- Holds an 18 x 18 x 8 mm GPS module behind a quadcopter's tail with a clear view of the sky.
- In fast forward flight the aircraft pitches nose down by 30 to 35 degrees. The module should then lie level.
- Datum: middle of the flight boards at ground level; y toward the tail, z up.
- Two 4 mm standoffs at (±8, 63.5). The free length is z = 10 to 22, between a plate and another fitting's sleeves.
- Aerial sockets stand above, so the module can't go in from the top once everything is fitted.
- The module's plug faces the nose and needs an opening.
- No tools for changing the module; no loose pieces.
- Make 400 a year for outdoor use with hard landings.

A stretchy tray could be pulled over the module, but PA12 is stiff, so the module slides in through the right wall (seen from ahead). It rides over a 1.2 mm catch on a spring tongue cut from the floor. The tongue is 1.6 mm thick and bends over 15.5 mm, a strain of 1.5 × 1.6 × 1.2 / 15.5² = 1.2%. A fingernail presses it down again.

The room inside is 18.5 mm square and 8.4 mm high. Three lips hold the module down and leave most of its top open to the sky. The tray slopes down toward the tail at 34 degrees, which brings the module level in forward flight.

Two 12 mm sleeves fill the free length on the standoffs, and webs join them to the tray. An 8 x 3.5 mm opening at the front passes the plug. Powder printing makes the lips, slits and slope without a mould.

The model, in build123d:

```python
"""GPS seat. Tray with three lips; it slopes so that the module lies level in forward flight."""

import math
from build123d import *

PLATE_T = 2  # bottom, middle and top plate, and braces
ARM_T = 4
Z_BOTTOM = 2  # underside of the bottom plate and of the braces
Z_ARM = Z_BOTTOM + PLATE_T
Z_MIDDLE = Z_ARM + ARM_T
Z_DECK = Z_MIDDLE + PLATE_T
EDGE_BREAK = 0.3  # lead-in and edge chamfers
GPS_W, GPS_H = 18.5, 8.4  # room for an 18 x 18 x 8 GPS module
REAR_POST = (8, 63.5)
POST_D = 4
PLAY = 0.2  # a side, between a print and what it is pushed onto
SLEEVE_R = 3.1  # round a standoff
SOFT_EDGE = 0.6  # radius on exposed edges
SLIT_W = 0.5  # frees the tongue to spring
OVERLAP = 1  # by which a web reaches into what it joins
TAIL_TILT = 30
TAIL = Plane((0, 71, 26.2), x_dir=(1, 0, 0), z_dir=(0, math.sin(math.radians(TAIL_TILT)), math.cos(math.radians(TAIL_TILT))))
Z_SEATS = 22  # where the antenna seat's sleeves stand on the GPS seat's
WEB_W = 4  # of the webs from the sleeves to the tray
TRAY_W, TRAY_R, TRAY_INNER_R, TRAY_FLOOR = 21.6, 2.5, 0.8, 1.6
TRAY_FRONT, TRAY_DROP, TRAY_DIP = 2.2, 3.5, 4  # the tray's rim starts behind and under TAIL's origin, and is steeper
LIP_W, LIP_REACH, LIP_T, LIP_R = 7, 3.7, 1, 1.2
LINTEL_H, LINTEL_LEAD = 1.4, 0.5
CATCH_W, CATCH_H, CATCH_X, CATCH_LAND = 12, 1.2, 9.05, 0.2
CATCH_ROOT_X = -6.5
GPS_PLUG = (8, 3.5)  # opening for the module's plug


def outline(corners):
    """A face through corners (x, y, radius)."""
    with BuildSketch() as sketch:
        with BuildLine():
            FilletPolyline([c[:2] for c in corners], radius=[c[2] for c in corners], close=True)
        make_face()
    face = sketch.face()
    return face if face.normal_at().Z > 0 else -face


def pair(x, y):
    return [(x, y), (-x, y)]


def sleeve_bores(post, bottom, top):
    """What a print's two sleeves leave free for their standoffs, with a lead-in at the lower end."""
    r = POST_D / 2 + PLAY
    with BuildPart() as bores:
        with Locations([(x, y, bottom) for x, y in pair(*post)]):
            Cylinder(r, top - bottom, align=(Align.CENTER, Align.CENTER, Align.MIN))
            Cone(r + EDGE_BREAK, r, EDGE_BREAK, align=(Align.CENTER, Align.CENTER, Align.MIN))
    return bores.part


rim = Plane(TAIL.location * Pos(0, TRAY_FRONT, -TRAY_DROP) * Rot(-TRAY_DIP, 0, 0) * Pos(0, TRAY_W / 2))
across = Plane(rim.origin, x_dir=rim.x_dir, z_dir=-rim.y_dir)
floor = LINTEL_H + GPS_H
depth = floor + TRAY_FLOOR
upper, lower = (rim.from_local_coords((0, OVERLAP - TRAY_W / 2, z)) for z in (-OVERLAP / 2, OVERLAP - depth))
post_y = REAR_POST[1]
lip = outline([(0, -LIP_W / 2, 0), (0, LIP_W / 2, 0), (-LIP_REACH, LIP_W / 2, LIP_R), (-LIP_REACH, -LIP_W / 2, LIP_R)])
lips = [Rot(0, 0, angle) * Pos(TRAY_W / 2, 0) * lip for angle in (0, 90, 180)]
with BuildPart() as seat:
    with BuildSketch(rim):
        RectangleRounded(TRAY_W, TRAY_W, TRAY_R)
    extrude(amount=-depth)
    fillet(seat.faces().sort_by(Axis(rim.origin, rim.z_dir))[0].edges(), SOFT_EDGE)
    with BuildSketch(Plane.XY.offset(Z_DECK)):
        with Locations(pair(*REAR_POST)):
            Circle(SLEEVE_R)
    extrude(amount=Z_SEATS - Z_DECK)
    for x, _ in pair(REAR_POST[0] - OVERLAP / 2, post_y):  # webs from the sleeves to the tray
        with BuildSketch(Plane.YZ.offset(x)):
            Polygon((post_y, lower.Z), (lower.Y, lower.Z), (upper.Y, upper.Z), (post_y, upper.Z), align=None)
        extrude(amount=WEB_W / 2, both=True)
    with BuildSketch(rim):
        RectangleRounded(GPS_W, GPS_W, TRAY_INNER_R)
    extrude(amount=-floor, mode=Mode.SUBTRACT)
    with BuildSketch(across):  # way in, as high as the module's room
        Polygon((0, -floor), (TRAY_W / 2, -floor), (TRAY_W / 2, LINTEL_LEAD - LINTEL_H), (TRAY_W / 2 - LINTEL_LEAD, -LINTEL_H), (0, -LINTEL_H), align=None)
    extrude(amount=GPS_W / 2, both=True, mode=Mode.SUBTRACT)
    with BuildSketch(rim.offset(-floor)):  # slits beside the tongue
        with Locations([(CATCH_ROOT_X, side * (CATCH_W + SLIT_W) / 2) for side in (1, -1)]):
            Rectangle(TRAY_W, SLIT_W, align=(Align.MIN, Align.CENTER))
    extrude(amount=-TRAY_FLOOR, mode=Mode.SUBTRACT)
    with BuildSketch(across):  # catch: the module rides over its ramp, and a fingernail presses it down again
        Polygon((CATCH_X, -depth), (TRAY_W / 2, -depth), (TRAY_W / 2, -floor), (CATCH_X + CATCH_LAND, CATCH_H - floor), (CATCH_X, CATCH_H - floor), align=None)
    extrude(amount=CATCH_W / 2, both=True)
    with BuildSketch(rim.offset(-LINTEL_H)):  # lips, inside the walls and over them
        add(lips)
        RectangleRounded(GPS_W, GPS_W, TRAY_INNER_R, mode=Mode.INTERSECT)
    extrude(amount=LINTEL_H)
    with BuildSketch(rim):
        add(lips)
    extrude(amount=LIP_T)
    with BuildSketch(rim.offset(-floor)):
        with Locations((0, -TRAY_W / 2)):
            Rectangle(GPS_PLUG[0], TRAY_W / 2)
    extrude(amount=GPS_PLUG[1], mode=Mode.SUBTRACT)
    add(sleeve_bores(REAR_POST, Z_DECK, Z_SEATS), mode=Mode.SUBTRACT)

result = seat.part
```
